Where a screened cable enters its plug, a tinned brass ferrule is crimped on the braid. It is hexagonal, 9.2 mm across flats. The plug's metal shell closes round it in two halves and forms a hexagonal seat, 10.6 mm across flats, that runs 2.8 mm along the ferrule. The braid's screen must reach both halves on all sides, although the ferrule can shift by a tenth of a millimetre or two. Indoor use, dry; 100,000 pieces a year.

Metal against metal would touch on one side only once the ferrule shifts, so the gap is filled with conductive rubber: silicone with nickel-graphite, compression moulded in one closed ring.

The seat leaves 0.7 mm on each flat. I make the wall 0.95 mm. Stretched on the ferrule it is 0.93 mm, so closing the shell squeezes it by 0.23 mm, or 25%. That keeps it pressed on both sides while the ferrule shifts.

The ring is a hexagon inside and out, so its wall is even on all six flats. With an inside equal to the ferrule's 9.2 mm it would not be stretched, and could slip along the ferrule while the cable is laid in the shell. So I make the inside 0.3 mm smaller, 8.9 mm, and the outside 10.8 mm. The ring is then stretched by 3% and stays put; its wall thins by only 0.02 mm, which the squeeze above allows for. A length of 2 mm leaves 0.8 mm of the seat free for the rubber to spread.

The model, in CadQuery:

```python
"""Ferrule gasket."""

import math

import cadquery as cq

FLOOR = 1.2
CABLE_Z = 6.5
BRAID_CRIMP = (9.2, 8.4, 5)
SQUEEZE = 0.25
FERRULE_GASKET_L = 2
STRETCH = 0.3  # the inside is this much smaller than the ferrule, so that the ring grips it
FERRULE_AF = BRAID_CRIMP[0]
FERRULE_LOW = CABLE_Z - FERRULE_AF / 2
FERRULE_GAP = FERRULE_LOW - FLOOR
INSIDE_AF = FERRULE_AF - STRETCH

gasket = (
    cq.Workplane("XY")
    .polygon(6, (INSIDE_AF + 2 * (FERRULE_GAP + SQUEEZE)) / math.cos(math.pi / 6))
    .polygon(6, INSIDE_AF / math.cos(math.pi / 6))
    .extrude(FERRULE_GASKET_L)
)

result = gasket
```
